The head is the last tilting link of a 100 kg robot and carries the drive that turns the tool. Measured from the wrist centre, with the tilt axis along y and the tool toward −x:
- Tilt reducer's output face at y = 80, looking toward −y: 164 across, twelve M10 on a 132 circle, one 8 mm dowel at radius 66. Peak torque 1,960 N m.
- The reducer's fixed case, 190 across, starts at y = 87. Its screw heads reach down to y = 100 on a 206 circle.
- Tool drive: a plate with a 192 flange seated at x = −203 and a 156 spigot 53 long, held by sixteen M8 on 175.
- Its motor, 100 square, lies on the x axis from −150 to +85. Its plugs must be reachable.
- Grease: the tilt reducer's comes out at the middle of its output face. A 90 × 3 O-ring seals it there, and it needs an outlet through the head. The tool drive is filled from the −y side through its spigot, at x = −170, z = 12, between the spigot's two O-rings.
- For setting zero: a 4 mm gauge hole from the +z side at x = 0, y = 89, and a seat at y = −98 for a small plate on two M4, at x = −194, z = 12 and 24.
- The wrist arm stands at x = 128 behind, from y = 84 up, and slopes away below that. Above, it stands at y = 103. The head tilts ±95°.
- It hangs 1.7 m beyond the elbow, so mass matters.
- Quantity: 300 a year.

Mass this far out points to aluminium, and a bowl with two seats at right angles is a sand casting in A356, milled from three sides.

The back is rounded. At the level of the wrist arm it is a drum 238 across on the tilt axis, so it clears the arm's front by about 9 mm at every tilt. I cut the bowl open on the −y side. The motor then lies in the open, its plugs go on by hand, and the screws to the tilt reducer are reached from inside. Walls are 13 thick.

The floor on the reducer's output is 16 thick, and 14 under the screws. Twelve M10 screws at 40 kN, with friction of 0.12 on a 66 mm radius, hold 3.8 kN m, about twice the peak. Their seats are sunk for hardened washers, since bare heads would press into the aluminium. A shallow step in the rim passes the reducer's case screws with 3 mm to spare. At the front, an 18 mm ring round the 156 bore takes the sixteen M8 threads.

The model, in FreeCAD:

```python
"""Wrist head."""

import math
import FreeCAD as App
import Part
from FreeCAD import Vector

PITCH = {3: 0.5, 4: 0.7, 5: 0.8, 6: 1, 8: 1.25, 10: 1.5, 12: 1.75, 14: 2, 16: 2}  # ISO 261
CLEAR = {3: 3.4, 4: 4.5, 5: 5.5, 6: 6.6, 8: 9, 10: 11, 12: 13.5, 14: 15.5, 16: 17.5}  # ISO 273
TAP_DRILL = {3: 2.5, 4: 3.3, 5: 4.2, 6: 5, 8: 6.8, 10: 8.5, 12: 10.2, 14: 12, 16: 14}
STOCK = 3  # on the machined faces of castings
DRAFT = 1
LEAD_IN = 1
CORD, SQUEEZED = 3, 2.4  # ISO 3601: an O-ring's cord, and the depth of its seat
DOWEL = (8, 16)  # ISO 2338; one clocks each link on the one before
GAUGE = (4, 6)  # a reamed hole on each side of every joint but J6; the two pins of the setting gauge go in when the joint is at zero


def sense(way):
    return -1 if way[0] == "-" else 1


def ring(d, count, start=0):
    angles = [math.radians(start + 360 * k / count) for k in range(count)]
    return [(d / 2 * math.cos(a), d / 2 * math.sin(a)) for a in angles]


# Holes are (way, spots, face, d, depth, thread, sink)
def tapped(way, spots, face, size, length):
    return (way, spots, face, TAP_DRILL[size], length + 3 * PITCH[size], (size, length), None)


def clear(way, spots, face, size, depth, sink=None):
    return (way, spots, face, CLEAR[size], depth, None, sink)


def port(way, spots, face, depth, length=0):
    """A grease hole, M10 x 1."""
    return (way, spots, face, 9, depth, (10, length or depth), None)


# Seats are (way, d, top, floor, fit)
def ring_seat(way, bore, face):
    """A step that is open to the grease, which presses the O-ring against its wall."""
    return (way, bore + 2 * CORD, face, face - sense(way) * SQUEEZED, False)


def dowel_hole(way, at, face, play=0.5):
    """Drilled clear in the link that the dowel clocks."""
    return (way, [at], face, DOWEL[0] + play, DOWEL[1] / 2 + 1, None, None)


def gauge_hole(way, at, face):
    return (way, [at], face, GAUGE[0], GAUGE[1], None, None)


WRIST = 277


class RINGS:
    output = 90


class BEND_RV:
    body = 190
    flange = 222
    carrier = 164
    outputs = ring(132, 12, 15)
    dowel = (66, 0)


class TOOL_RV:
    back = 50
    screw = 8
    screws = ring(175, 16)


J5_OUTPUT = 80


class TOOL_FLANGE:
    thick = 20


J6_OUTPUT = TOOL_FLANGE.thick - WRIST


class J6_PLATE:
    flange = 4
    cup = 156
    motor_face = -150


J6_FILL = (-170, 12)


class ZERO_PLATE:  # the setting gauge goes from its notch to a dowel hole of the flange
    at = (-194, 18)
    face = -98
    wide = 24
    foot = 7
    screw = 4
    screws = [(0, -6), (0, 6)]


HEAD_WASHER = (10.5, 20, 2)  # ISO 7089; keeps the heads from sinking into the aluminium


class J5_DRAIN:
    y = 71
    well = 84
    floor = 70


class HEAD_SIZES:
    neck = 96
    bulb = 121
    drum = 119
    rim = 100
    floor = 66
    wall = 13
    face = J6_OUTPUT + TOOL_RV.back + J6_PLATE.flange


HEAD_RIM = [(-130, -130), (-100, -110, 200), (-40, -76, 200), (55, 15, 200), (108, 55, 60), (140, 58)]  # (x, y, radius)
HEAD_HOLES = [
    # carrier
    clear("-y", BEND_RV.outputs, HEAD_SIZES.floor, 10, J5_OUTPUT - HEAD_SIZES.floor + 2, (HEAD_WASHER[1] + 2, 2)),
    # case
    tapped("-x", TOOL_RV.screws, HEAD_SIZES.face, TOOL_RV.screw, 20),
    # plate
    tapped("-y", [(ZERO_PLATE.at[0] + u, ZERO_PLATE.at[1] + v) for u, v in ZERO_PLATE.screws], ZERO_PLATE.face, ZERO_PLATE.screw, 9),
    # zero
    gauge_hole("+z", (0, J5_OUTPUT + 9), HEAD_SIZES.drum),
    # dowel
    dowel_hole("+y", BEND_RV.dowel, J5_OUTPUT),
    # J5 grease
    port("-z", [(0, J5_DRAIN.y)], -HEAD_SIZES.drum, HEAD_SIZES.drum - J5_DRAIN.well / 2 + 2, 14),
    # J6 grease
    port("-y", [J6_FILL], -HEAD_SIZES.neck, 23)]
HEAD_CUTS = [
    ("+y", 290, HEAD_SIZES.rim + STOCK, HEAD_SIZES.rim, False),
    ("+y", BEND_RV.flange + 3, HEAD_SIZES.rim, HEAD_SIZES.rim - 3, False),  # clears the heads of the J5 case screws
    ("+y", BEND_RV.carrier, J5_OUTPUT + 4, J5_OUTPUT, True),
    ring_seat("+y", RINGS.output, J5_OUTPUT),
    ("+y", J5_DRAIN.well, J5_OUTPUT - SQUEEZED, J5_DRAIN.floor, False),
    ("-x", 206, HEAD_SIZES.face - STOCK, HEAD_SIZES.face, False),
    ("-x", J6_PLATE.cup, HEAD_SIZES.face, J6_PLATE.motor_face + 2, True)]
AXES = {"x": Vector(1, 0, 0), "y": Vector(0, 1, 0), "z": Vector(0, 0, 1)}


def point(axis, at, s):
    i = "xyz".index(axis)
    return Vector(*at[:i], s, *at[i:])


def corners(points):
    """A closed path through corners (u, v) or (u, v, radius): for each corner its start, middle and end."""
    path = []
    for before, here, after in zip(points[-1:] + points[:-1], points, points[1:] + points[:1]):
        p, r = complex(*here[:2]), here[2] if len(here) > 2 else 0
        if not r:
            path.append((p, p, p))
            continue
        a, b = ((q - p) / abs(q - p) for q in (complex(*before[:2]), complex(*after[:2])))
        half = math.acos(max(-1, min(1, (a / b).real))) / 2
        path.append((p + a * r / math.tan(half), p + (a + b) / abs(a + b) * r * (1 / math.sin(half) - 1), p + b * r / math.tan(half)))
    return path


def outline(path, origin, u, v):
    """The wire of a path on the plane through origin along u and v."""
    def place(p):
        return origin + u * p.real + v * p.imag

    edges = []
    for (a, m, b), (c, _, _) in zip(path, path[1:] + path[:1]):
        if abs(b - a) > 1e-6:
            edges.append(Part.Arc(place(a), place(m), place(b)).toShape())
        if abs(c - b) > 1e-6:
            edges.append(Part.LineSegment(place(b), place(c)).toShape())
    return Part.Wire(edges)


def inset(path, by):
    """The same path, moved inward."""
    turn = math.copysign(1, sum((a[1].conjugate() * b[1]).imag for a, b in zip(path, path[1:] + path[:1])))
    moved = []
    for (_, _, last), (a, m, b), (then, _, _) in zip(path[-1:] + path[:-1], path, path[1:] + path[:1]):
        p, q = (turn * 1j * v / abs(v) for v in (a - last, then - b))
        if abs(b - a) < 1e-6:
            moved.append((a + by * (p + q) / (1 + (p / q).real),) * 3)
        else:
            moved.append((a + by * p, m + by * turn * 1j * (b - a) / abs(b - a), b + by * q))
    return moved


def spin(origin, up, profile):
    """Revolves corners (radius, place along up, corner radius)."""
    side = AXES["y"] if abs(up.x) > 0.5 else AXES["x"]
    return Part.Face(outline(corners(profile), origin, side, up)).revolve(origin, up, 360)


def hole_profile(d, depth, thread, sink):
    """Counterbore above z = 0; thread at its major diameter, drilled depth and drill point below it."""
    size, length = thread or (d, depth)
    if sink:
        top = [(0, sink[1] + 1), (sink[0] / 2, sink[1] + 1), (sink[0] / 2, 0), (size / 2, 0)]
    else:
        top = [(0, 1), (size / 2, 1)]
    pilot = [(d / 2, -length), (d / 2, -depth)] if length < depth else []
    return [*top, (size / 2, -length), *pilot, (0, -depth - 0.3 * d)]


def drill(shape, rows):
    tools = []
    for way, spots, face, d, depth, thread, sink in rows:
        profile = hole_profile(d, depth, thread, sink)
        tools += [spin(point(way[1], at, face), AXES[way[1]] * sense(way), profile) for at in spots]
    return shape.cut(tools)


def machine(shape, cuts):
    for way, d, top, floor, fit in cuts:
        up, r = sense(way), d / 2
        if fit:
            mouth = [(r, top - up * LEAD_IN), (r + LEAD_IN + 0.5, top + up * 0.5), (0, top + up * 0.5)]
        else:
            mouth = [(r, top + up), (0, top + up)]
        shape = shape.cut(spin(Vector(0, 0, 0), AXES[way[1]], [(0, floor), (r, floor), *mouth]))
    return shape


def head_opening():
    """Drawn at z = 0, with draft to both ends."""
    path = corners([*HEAD_RIM, (170, 58), (170, -170), (-130, -170)])
    wires = [outline(inset(path, abs(z) * math.tan(math.radians(DRAFT))), Vector(0, 0, z), AXES["x"], AXES["y"]) for z in (-150, 0, 150)]
    return Part.makeLoft(wires, True, True)


def head_outside():
    h = HEAD_SIZES
    head = spin(Vector(0, 0, 0), AXES["x"], [(0, h.face - STOCK), (h.neck, h.face - STOCK), (h.neck, -140, 24), (h.bulb - 4, -112, 40), (h.bulb + 1, h.bulb, h.bulb - 4), (0, h.bulb)])
    low = h.rim + STOCK - 1
    head = head.cut(Part.makeBox(360, 140 - low, 280, Vector(-220, low, -140)))
    head = head.fuse(Part.makeCylinder(h.drum, h.rim + STOCK, Vector(0, 0, 0), AXES["y"])).removeSplitter()
    head = head.cut(head_opening())
    x0, x1 = h.face - STOCK, ZERO_PLATE.at[0] + ZERO_PLATE.foot + 2
    z0, z1 = ZERO_PLATE.at[1] - ZERO_PLATE.wide / 2 - 2, ZERO_PLATE.at[1] + ZERO_PLATE.wide / 2 + 2
    pad = outline(corners([(x0, z0, 3), (x1, z0, 3), (x1, z1, 3), (x0, z1, 3)]), Vector(0, ZERO_PLATE.face, 0), AXES["x"], AXES["z"])
    return head.fuse(Part.Face(pad).extrude(Vector(0, 8 - h.neck - ZERO_PLATE.face, 0))).removeSplitter()


def head_room():
    h, bore = HEAD_SIZES, J6_PLATE.cup / 2 - STOCK
    inner = h.bulb - h.wall
    room = spin(Vector(0, 0, 0), AXES["x"], [(0, h.face - STOCK), (bore, h.face - STOCK), (bore, -144, 10), (inner - 4, -106, 30), (inner + 1, inner, inner - 4), (0, inner)])
    room = room.fuse(Part.makeCylinder(h.drum - h.wall, h.floor, Vector(0, 0, 0), AXES["y"])).removeSplitter()
    room = room.cut(Part.makeBox(258, 142 - h.floor, 280, Vector(-118, h.floor - 2, -140)))
    room = room.cut(Part.makeBox(150, 130 - h.floor, 280, Vector(-150, h.floor + 10, -140)))
    room = room.fuse(Part.makeCylinder(51, h.bulb + 5 - 60, Vector(-50, -h.bulb - 5, 0), AXES["y"])).removeSplitter()
    low = J5_OUTPUT + 4
    return room.fuse(Part.makeCylinder((BEND_RV.body + 5) / 2, h.rim + STOCK - low, Vector(0, low, 0), AXES["y"])).removeSplitter()


outside = head_outside()
room = head_room()
piece = outside.cut(room)
piece = machine(piece, HEAD_CUTS)
piece = drill(piece, HEAD_HOLES)

result = piece.removeSplitter()
Part.show(result)
```
